- Keeps drips from a wash bay off the front guide rod of a carriage drive just behind it.
- Datum: x from the instrument's middle, y rearward, z from the bench.
- The rod is 8 mm thick, with its axis at y 14, z 32.
- Fixing points: two supports, 10 mm wide, tops at z 49, each with an M3 thread 6 deep at y 6.5, x -96.5 and 101.5.
- Room: the carriage passes below at z 48, and its upright behind at y 18. An arm passes above, down to z 54. A tray ends in front at y -6.2.
- Load: its own weight and drops of saline or dilute bleach.
- 1,500 a year.

Between a carriage at z 48 and an arm at z 54 there is room for little more than a flat strip, so that is what it is: steel sheet, 1.5 mm thick, 22 mm wide and 208 mm long, laser cut without a bend. Powder coat protects it from saline.

It lies on both supports and ends flush with their outer faces. Over the 198 mm between the screws it sags 5 x 0.0026 x 198⁴ / (384 x 200,000 x 6.4) = 0.04 mm, against 1 mm of air over the carriage. The arm clears its top by 3.5 mm.

The strip reaches from y -5.5, just behind the tray, to 16.5. That leaves 1.5 mm to the moving upright and covers the rod except for its last 1.5 mm. Its rear edge hangs over the rod, 2.5 mm behind its axis: what runs off a plain strip there lands on the rod. So a bead of neutral-cure silicone, 2 mm wide and 1.5 mm high, is laid along the top of that edge after coating; liquid then leaves at the front, and the arm still clears the bead by 2 mm. A drop that lands on the bead itself can still run off to the rear. The holes are 1 mm longer than wide, which takes up the tolerance between the supports.

The part in OpenSCAD (millimetres):

```openscad
// Splash guard. x and y are the brief's; z = 0 is its underside, which lies on the supports at z 49.

$fn = 96;
eps = 0.01;

SHEET = 1.52;
M3_CLEAR = 3.4;
HEAD_X = -61;
RAIL_STACK = 13;
ARM_T = 3.04;
ARM_X = HEAD_X - ARM_T;
FRAME_X = ARM_X - RAIL_STACK;
TRAVERSE = [-9, 118];
OVERRUN = 0.5;
BUSH_FLANGE = 1;
BUFFER_L = 4;
GUIDE_L = 50;
SUPPORT_T = 10;
GUARD_SCREW_Y = 6.5;
SUPPORT_X = [FRAME_X + TRAVERSE[0] - OVERRUN - BUSH_FLANGE - BUFFER_L - SUPPORT_T / 2,
             FRAME_X + GUIDE_L + TRAVERSE[1] + OVERRUN + BUSH_FLANGE + BUFFER_L + SUPPORT_T / 2];
ROD_L = SUPPORT_X[1] - SUPPORT_X[0] + SUPPORT_T;
GUARD_Y = [-5.5, 16.5];
GUARD_BEAD = [2, 1.5];  // width and height; silicone, laid after coating
CORNER_R = 2;

module rounded_rectangle(size, r) {
    offset(r = r)
        square([size[0] - 2 * r, size[1] - 2 * r], center = true);
}

module slot(length, width) {
    hull()
        for (side = [-1, 1])
            translate([side * (length - width) / 2, 0])
                circle(d = width);
}

module guard() {
    mid_x = (SUPPORT_X[0] + SUPPORT_X[1]) / 2;

    linear_extrude(SHEET)
        difference() {
            translate([mid_x, (GUARD_Y[0] + GUARD_Y[1]) / 2])
                rounded_rectangle([ROD_L, GUARD_Y[1] - GUARD_Y[0]], CORNER_R);
            for (x = SUPPORT_X)
                translate([x, GUARD_SCREW_Y])
                    slot(M3_CLEAR + 1, M3_CLEAR);
        }

    // the bead keeps liquid off the rear edge; it runs between the rounded corners and is drawn square
    translate([mid_x - ROD_L / 2 + CORNER_R, GUARD_Y[1] - GUARD_BEAD[0], SHEET - eps])
        cube([ROD_L - 2 * CORNER_R, GUARD_BEAD[0], GUARD_BEAD[1] + eps]);
}

guard();
```
